A cover is needed round the vertical-axis motor of a router head, against dust and hands. One per machine, 150 a year.

- Datum: motor axis, at the top edge of the carriage plate below it.
- The motor is 130 mm square and reaches up to 202 mm. Its plugs face the rear and must stay reachable.
- The spindle passes upward in front; its back is 75 mm before the axis.
- Two side plates have outer faces 130 mm left and right. M6 screws enter them 47.5 mm behind the axis, 27 and 117 mm below the datum.
- A welded lid closes the top at 220 mm and carries a cable chain and a hose guide, about 5 kg.
- The right side carries a circuit board on six M3 posts, and its cover and cable entry on eight M4 posts.

In front there are only 10 mm between motor and spindle. Sheet 2 mm thick fits: its outer face stands 68 mm before the axis, which leaves 1 mm to the motor and 7 mm to the spindle.

One strip of DC01, 358 mm high, is laser-cut and folded by four 45° bends into a front, two bevels and two sides. The sides slip over the side plates, and two screws on each side hold it. The bevels stiffen the front without a separate frame. The rear stays open for the plugs, and the top is left for the lid, which is welded on.

The posts press into plain holes, 4.2 mm for the board and 7.1 mm for the cover and cable entry. The laser cuts these with the outline, so no thread is needed in thin sheet. Steel takes both the clinched posts and the weld, and paint protects it.

CAD program (CadQuery, mm):

```python
"""Hood. The origin is on the motor's axis at the hood's lower edge, 140 below the brief's datum; y points to the rear, z up."""

import math
import cadquery as cq

CLEARANCE = {3: 3.4, 4: 4.5, 5: 5.5, 6: 6.6, 8: 9, 10: 11, 12: 13.5}  # ISO 273 medium
SHEET_T = 2
GUIDE_H = 40
SEAT_T = 12
BEAM_FRONT = 342
X_RAIL_Z = 983
CARRIAGE_Y = BEAM_FRONT - SEAT_T - GUIDE_H
CARRIAGE_W = 240
CARRIAGE_T = 25
CHEEK_T = 10
SCREW_HEIGHT = 35
SCREW_Y = CARRIAGE_Y - CARRIAGE_T - SCREW_HEIGHT
HOOD_FRONT, HOOD_REAR, HOOD_BEVEL, HOOD_Z, HOOD_SCREW_VS = 162, 330, 22, 1490, (530, 620)
HOOD_TOP = 1850
HOOD_U = CARRIAGE_W / 2 + CHEEK_T + SHEET_T
COVER_YS = (190, 324)
COVER_SCREWS = [(210, 1530), (292, 1530), (292, 1652), (210, 1829), (292, 1829)]
IO_BOARD_AT = (238, 1715)
IO_BOARD_PITCH = (60, 200)
IO_BOARD_PROPS = (18, (38, -31))  # two more posts, beside the sockets
ENTRY_W, ENTRY_SCREW_ZS = 14, (1530, 1753, 1822)


def mirrored(half):
    """The points of an outline that is symmetric about its upright axis."""
    return [*half, *[(-u, v) for u, v in half[::-1] if u]]


def block(u, front, bevel, radius):
    """A solid with the hood's plan, its bevelled front corners rounded."""
    plan = mirrored([(u - bevel, front), (u, front + bevel), (u, HOOD_YS[1])])
    return (
        cq.Workplane("XY")
        .polyline(plan)
        .close()
        .extrude(HOOD_H - SHEET_T)
        .edges("|Z")
        .edges("not >Y")
        .fillet(radius)
    )


def drill(points, d, both=False):
    """Drills along x, at points (y, z), through the right side or both sides."""
    return cq.Workplane("YZ").pushPoints(points).circle(d / 2).extrude(HOOD_U + 1, both=both)


HOOD_YS, HOOD_H = (HOOD_FRONT - SCREW_Y, HOOD_REAR - SCREW_Y), HOOD_TOP - HOOD_Z
HOOD_FIXING = [(SCREW_HEIGHT + CARRIAGE_T / 2, v + X_RAIL_Z - HOOD_Z) for v in HOOD_SCREW_VS]
STANDOFF_D = {3: 4.2, 4: 7.1}
IO_BOARD_HOLES = [(x * IO_BOARD_PITCH[0] / 2, y * IO_BOARD_PITCH[1] / 2) for x in (-1, 1) for y in (-1, 1)]
IO_BOARD_HOLES += [(IO_BOARD_PROPS[0], y) for y in IO_BOARD_PROPS[1]]
HOOD_BOARD_POSTS = [(IO_BOARD_AT[0] - SCREW_Y + x, IO_BOARD_AT[1] - HOOD_Z + y) for x, y in IO_BOARD_HOLES]
HOOD_COVER_POSTS = [(y - SCREW_Y, z - HOOD_Z) for y, z in COVER_SCREWS]
ENTRY_Y = COVER_YS[1] - ENTRY_W / 2
HOOD_ENTRY_POSTS = [(ENTRY_Y - SCREW_Y, z - HOOD_Z) for z in ENTRY_SCREW_ZS]

# the sheet has an inner bend radius of its own thickness
inner_bevel = HOOD_BEVEL - SHEET_T * (1 - math.tan(math.radians(22.5)))
hood = block(HOOD_U, HOOD_YS[0], HOOD_BEVEL, 2 * SHEET_T).cut(
    block(HOOD_U - SHEET_T, HOOD_YS[0] + SHEET_T, inner_bevel, SHEET_T)
)

result = (
    hood.cut(drill(HOOD_FIXING, CLEARANCE[6], both=True))
    .cut(drill(HOOD_BOARD_POSTS, STANDOFF_D[3]))
    .cut(drill(HOOD_COVER_POSTS + HOOD_ENTRY_POSTS, STANDOFF_D[4]))
)
```
